- Base of a robot arm: it joins the first joint to the machine below. Datum: the joint's axis and the foot's sole, z 0.
- Below: four M8 screws on a 132 mm circle at 45°, a spigot Ø107.6 × 3, and two 6 mm dowels, 6 high, at y ±66.
- Above: the joint's seam is at z 99.1. Its spigot, Ø101.9 × 11, has ten radial M4 threads 5.5 below the seam, 36° apart from 18°, the first turned 6° further. A rubber band, 11 wide on Ø112, covers the screws.
- The joint's barrel is Ø116. The deck's opening round the sole is Ø159.
- A 6.4 mm cable enters from behind at z 34 through an M12 × 1.5 gland. Wires and an air hose rise through the middle.
- Load: 150 N m. Make 20 a year.

A wide bolt circle below and a narrower joint above make a cone. I turn it hollow from 6061-T6 bar, then mill and drill it.

The sole is Ø151 and 13 mm thick. Just above it the wall starts to taper, to Ø115 under the joint. Four pockets let the screw heads down to the sole. They leave 4.9 mm to the Ø108 bore, and even a plain ring of that wall would see only 3 MPa from 150 N m.

The top is a Ø102 socket with ten countersunk holes, one out of step like the threads, so the joint fits one way only. A seat of Ø112 takes the rubber band.

In the sole, one dowel has a reamed hole and the other a slot 6 × 8 mm that points at it. The hole and the slot's flanks fix the angle, and the slot's length takes up any error in spacing. A flat of Ø22 seats the gland.

The model, in FreeCAD:

```python
"""Foot."""

import math
import FreeCAD as App
import Part
from FreeCAD import Vector

SHOULDER_HEIGHT = 162.5
FOOT_R, FOOT_BORE_R, FOOT_SOLE, FOOT_BOLT_R, FOOT_POCKET = 75.5, 54, 13, 66, 15
GLAND_X, GLAND_Z, GLAND_SEAT_D = -67, 34, 22
FOOT_PIN = 6
ODD_COUPLER = 6
FOOT_PINS = [(0, FOOT_BOLT_R), (0, -FOOT_BOLT_R)]  # the first has a round hole and the second a slot
FOOT_PIN_SLOT, FOOT_PIN_DEPTH, FOOT_PIN_LEAD = 8, 8, 0.3  # the slot's length; depth and lead-in of hole and slot
BAND_T = 2

# The big joint
BIG_R = 58  # barrel
BIG_OUT = 63.4  # to the output seam
SPIGOT_R = 51
BAND = 11  # width of the rubber ring, and length of the spigot
SCREW = 4
COUPLERS = 10
GROOVE_R = BIG_R - BAND_T

FOOT_H = SHOULDER_HEIGHT - BIG_OUT
CLEAR = {4: 4.5, 8: 9}
UP = Vector(0, 0, 1)


def polar(r, angle):
    return r * math.cos(math.radians(angle)), r * math.sin(math.radians(angle))


def circle_of(r, count):
    """Evenly spaced points, half a step off the x axis."""
    return [polar(r, (k + 0.5) * 360 / count) for k in range(count)]


def turned(points):
    """A piece turned about z from its half section's corners (r, z)."""
    corners = [Vector(r, 0, z) for r, z in points]
    face = Part.Face(Part.makePolygon(corners + corners[:1]))
    return face.revolve(Vector(0, 0, 0), UP, 360)


def countersunk(at, along, d, depth, sink):
    """The tool for a hole of diameter d with a countersink of diameter sink."""
    r = d / 2
    tool = turned([(0, -0.5), (sink / 2, -0.5), (sink / 2, 0), (r, sink / 2 - r), (r, depth), (0, depth)])
    tool.Placement = App.Placement(at, App.Rotation(UP, along))
    return tool


def coupler_spots(r):
    """One is out of step, so that a spigot fits its socket one way only."""
    return [polar(r, (k + 0.5) * 360 / COUPLERS + ODD_COUPLER * (k == 0)) for k in range(COUPLERS)]


def socket_holes():
    """For the radial screws that hold a spigot in its socket, countersunk for ISO 10642."""
    return [
        countersunk(Vector(x, y, FOOT_H - BAND / 2), Vector(-x, -y, 0), CLEAR[SCREW], GROOVE_R - SPIGOT_R + 1, 2.24 * SCREW)
        for x, y in coupler_spots(GROOVE_R)
    ]


def foot_profile():
    neck = FOOT_H - BAND
    c = 0.5  # chamfer
    return [
        (FOOT_BORE_R, c), (FOOT_BORE_R + c, 0),
        (FOOT_R - c, 0), (FOOT_R, c),
        (FOOT_R, FOOT_SOLE + 3),
        (BIG_R - 0.5, neck),
        # the socket, from the rubber ring's seat over the rim to the bore's floor
        (GROOVE_R, neck), (GROOVE_R, FOOT_H),
        (SPIGOT_R + c, FOOT_H), (SPIGOT_R, FOOT_H - c),
        (SPIGOT_R, neck - 0.5),
        (SPIGOT_R - 1, neck - 0.5), (SPIGOT_R - 1, neck - 4),
        (FOOT_BORE_R, neck - 12),
    ]


def foot_bolt_holes():
    return [Part.makeCylinder(CLEAR[8] / 2, FOOT_SOLE, Vector(x, y, 0)) for x, y in circle_of(FOOT_BOLT_R, 4)]


def dowel_slot(z, wider=0):
    """It points at the round hole: its flanks clock the foot, and its length takes up the scatter of the dowels' distance."""
    cx, cy = FOOT_PINS[1]
    r = FOOT_PIN / 2 + wider
    half = (FOOT_PIN_SLOT - FOOT_PIN) / 2
    a, b = Vector(cx + r, cy - half, z), Vector(cx + r, cy + half, z)
    c, d = Vector(cx - r, cy + half, z), Vector(cx - r, cy - half, z)
    return Part.Wire([
        Part.LineSegment(a, b).toShape(),
        Part.Arc(b, Vector(cx, cy + half + r, z), c).toShape(),
        Part.LineSegment(c, d).toShape(),
        Part.Arc(d, Vector(cx, cy - half - r, z), a).toShape(),
    ])


def foot_pockets():
    """Vees round the bolt heads."""
    corner = (FOOT_BOLT_R - FOOT_POCKET / math.sqrt(2)) / math.sqrt(2)
    side = 20 * math.sqrt(2)
    box = Part.makeBox(side, side, FOOT_H - FOOT_SOLE, Vector(corner, corner, FOOT_SOLE))
    pocket = box.makeFillet(8.5, [e for e in box.Edges if e.BoundBox.ZLength > 1])
    return [pocket.rotated(Vector(0, 0, 0), UP, angle) for angle in range(0, 360, 90)]


foot = turned(foot_profile())
foot = foot.cut(foot_pockets())

# Cable gland: its seat and its hole
foot = foot.cut(Part.makeCylinder(GLAND_SEAT_D / 2, 10, Vector(GLAND_X, 0, GLAND_Z), Vector(-1, 0, 0)))
wall = 1 - GLAND_X - FOOT_BORE_R
foot = foot.cut(Part.makeCylinder(12 / 2, wall, Vector(GLAND_X, 0, GLAND_Z), Vector(1, 0, 0)))

# The hole and the slot for the two dowels
foot = foot.cut(countersunk(Vector(*FOOT_PINS[0], 0), UP, FOOT_PIN, FOOT_PIN_DEPTH, FOOT_PIN + 2 * FOOT_PIN_LEAD))
foot = foot.cut(Part.Face(dowel_slot(0)).extrude(Vector(0, 0, FOOT_PIN_DEPTH)))
foot = foot.cut(Part.makeLoft([dowel_slot(0, FOOT_PIN_LEAD), dowel_slot(FOOT_PIN_LEAD)], True, True))

foot = foot.cut(foot_bolt_holes() + socket_holes())

result = foot.removeSplitter()
Part.show(result)
```
